Picture cards tell our drawing toy what to draw. Your part receives a card from above and holds it still in front of a row of light sensors.

Datum is the middle of the part's mouth: x across, y toward the back, z up. Cards are 41 wide and 1 thick. The toy's head offers two faces at z 0 for 2.2 mm screws from below, at x ±26, y 0. The sensor board stands upright with its back at y -3.5, held by 2.2 mm screws at x ±17, z -17.5. Its eight sensors, 4.8 apart, are centred on x 0 at z -7.5; their faces are at y -2 and must see the card from 1 mm, each only its own field. Children push cards in carelessly, often at a slant. 100,000 a year.

The reading distance decides this part. The pocket's front wall has its inner face at y -1, just 1 mm from the sensors, and three ribs on the back wall keep the card close to it, leaving 1.15 mm for a 1 mm card at the floor. Draft widens this to 1.28 mm at the middle of the windows, so the card's face lies 0.9 to 1.2 mm from the sensors there. Near the mouth the ribs slope away, so a slanted card finds the full width of the pocket first and is then led forward.

The pocket is 42 mm wide and 14 mm deep. Eight windows of 3.7 x 4 mm open the front wall; the 1.1 mm bars between them separate the fields. I choose black ABS, so that the bars and back wall reflect little.

Injection moulding makes it in one piece. The mould's halves open through the windows and form the board's bosses, while one slide from above forms the pocket and both ear holes. The ears are 2 mm thick, and the bosses stand on lugs below the pocket's 1.5 mm floor.

The model, in FreeCAD:

```python
"""Card guide. A pocket for the card, with a window for each bit of its code; drawn about the middle of its mouth."""

import math
import FreeCAD as App
import Part
from FreeCAD import Vector

DRAFT = 0.6
BOARD_HOLE = 2.4
CARD_Y, CARD_W, CARD_GAP, GUIDE_TOP, GUIDE_DEPTH, GUIDE_WALL = 20.5, 42, 2.2, 108.5, 14, 1.5
CARD_T = 1
CARD_RIBS = (-14, 0, 14)
GUIDE_SCREWS, GUIDE_EAR_T = [(26, CARD_Y), (-26, CARD_Y)], 2
READER_Y, READER_Z, READER_SCREWS = 17, 96.5, [(-17, -5.5), (17, -5.5)]
BITS, BIT_PITCH, BIT_Z, BIT_WINDOW = 8, 4.8, 101, (3.7, 4)
SMALL_PILOT = 1.75
SMALL_BOSS = 4.6


def pegs(places, d, start, end, draft=DRAFT):
    """Round bosses or holes along z: d across at start, and wider by the draft toward end."""
    far = d / 2 + abs(end - start) * math.tan(math.radians(draft))
    return [Part.makeCone(d / 2, far, abs(end - start), Vector(x, y, start), Vector(0, 0, end - start))
            for x, y in places]


def pilots(places, d, mouth, end):
    """Pilot holes with a lead-in, for thread-forming screws or pins."""
    way, depth = math.copysign(1, end - mouth), abs(end - mouth)
    axis = Vector(0, 0, way)
    holes = []
    for x, y in places:
        lead_in = Part.makeCone(d / 2 + 0.3, d / 2, 0.3, Vector(x, y, mouth), axis)
        core = Part.makeCylinder(d / 2, depth - 0.3, Vector(x, y, mouth + way * 0.3), axis)
        holes.append(lead_in.fuse(core))
    return holes


def rounded_rectangle(width, depth, radius, z=0):
    """A rounded rectangle about the z axis, at height z."""
    x, y = width / 2, depth / 2
    a, b = x - radius, y - radius
    c = radius * math.sqrt(0.5)
    curves = [
        Part.LineSegment(Vector(-a, -y, z), Vector(a, -y, z)),
        Part.Arc(Vector(a, -y, z), Vector(a + c, -b - c, z), Vector(x, -b, z)),
        Part.LineSegment(Vector(x, -b, z), Vector(x, b, z)),
        Part.Arc(Vector(x, b, z), Vector(a + c, b + c, z), Vector(a, y, z)),
        Part.LineSegment(Vector(a, y, z), Vector(-a, y, z)),
        Part.Arc(Vector(-a, y, z), Vector(-a - c, b + c, z), Vector(-x, b, z)),
        Part.LineSegment(Vector(-x, b, z), Vector(-x, -b, z)),
        Part.Arc(Vector(-x, -b, z), Vector(-a - c, -b - c, z), Vector(-a, -y, z)),
    ]
    return Part.Wire([curve.toShape() for curve in curves])


def pad(width, depth, radius, start, end, draft=DRAFT):
    """A rounded rectangle at start, wider by the draft toward end."""
    grow = abs(end - start) * math.tan(math.radians(draft))
    wires = [rounded_rectangle(width + 2 * more, depth + 2 * more, radius + more, z)
             for z, more in ((start, 0), (end, grow))]
    return Part.makeLoft(wires, True, True)


def card_pocket():
    """Ribs with a ramp, on the back wall, push the card up to the windows."""
    face, back = CARD_T + 0.15 - (CARD_GAP - 0.2) / 2, CARD_GAP
    profile = [(face, -GUIDE_DEPTH), (back, -GUIDE_DEPTH), (back, 0), (CARD_GAP / 2 + 0.2, 0), (face + 0.09, -4.5)]
    ribs = []
    for x in CARD_RIBS:
        points = [Vector(x - 0.5, y, z) for y, z in profile]
        ribs.append(Part.Face(Part.makePolygon(points + points[:1])).extrude(Vector(1, 0, 0)))
    pocket = pad(CARD_W, CARD_GAP - 0.2, 0.5, -GUIDE_DEPTH, 0).cut(ribs)
    holes = [Part.makeCylinder(BOARD_HOLE / 2, GUIDE_EAR_T, Vector(x, 0, -GUIDE_EAR_T)) for x, _ in GUIDE_SCREWS]
    return [pocket, *holes]


def slot(x, z, length, width, y):
    """An upright slot about (x, z), in the plane at y."""
    r = width / 2
    h = length / 2 - r
    curves = [
        Part.LineSegment(Vector(x + r, y, z - h), Vector(x + r, y, z + h)),
        Part.Arc(Vector(x + r, y, z + h), Vector(x, y, z + h + r), Vector(x - r, y, z + h)),
        Part.LineSegment(Vector(x - r, y, z + h), Vector(x - r, y, z - h)),
        Part.Arc(Vector(x - r, y, z - h), Vector(x, y, z - h - r), Vector(x + r, y, z - h)),
    ]
    return Part.Face(Part.Wire([curve.toShape() for curve in curves]))


def upright(shape):
    """Turn a shape drawn along z to lie along -y."""
    return shape.rotated(Vector(0, 0, 0), Vector(1, 0, 0), 90)


w, t = CARD_W + 2 * GUIDE_WALL, CARD_GAP + 2 * GUIDE_WALL
bosses = [(x, READER_Z + z - GUIDE_TOP) for x, z in READER_SCREWS]

depth = GUIDE_DEPTH + GUIDE_WALL
ear_w = 2 * GUIDE_SCREWS[0][0] + 6
guide = Part.makeBox(w, t, depth, Vector(-w / 2, -t / 2, -depth))
guide = guide.fuse(Part.makeBox(ear_w, t, GUIDE_EAR_T, Vector(-ear_w / 2, -t / 2, -GUIDE_EAR_T))).removeSplitter()
guide = guide.makeFillet(0.7, [e for e in guide.Edges if e.BoundBox.YLength > t / 2])

slots = [slot(x, z + 1, SMALL_BOSS + 2.4, SMALL_BOSS + 0.4, t / 2).extrude(Vector(0, -t, 0)) for x, z in bosses]
guide = guide.fuse(slots).removeSplitter()
guide = guide.fuse([upright(boss) for boss in pegs(bosses, SMALL_BOSS, CARD_Y - READER_Y, t / 2)]).removeSplitter()
guide = guide.cut([upright(hole) for hole in pilots(bosses, SMALL_PILOT, CARD_Y - READER_Y, -t / 2)])
guide = guide.cut(card_pocket())

window = upright(Part.Face(rounded_rectangle(*BIT_WINDOW, 0.3))).extrude(Vector(0, -t, 0))
windows = [window.translated(Vector((i - (BITS - 1) / 2) * BIT_PITCH, 0, BIT_Z - GUIDE_TOP)) for i in range(BITS)]
guide = guide.cut(windows).removeSplitter()

result = guide
Part.show(result)
```
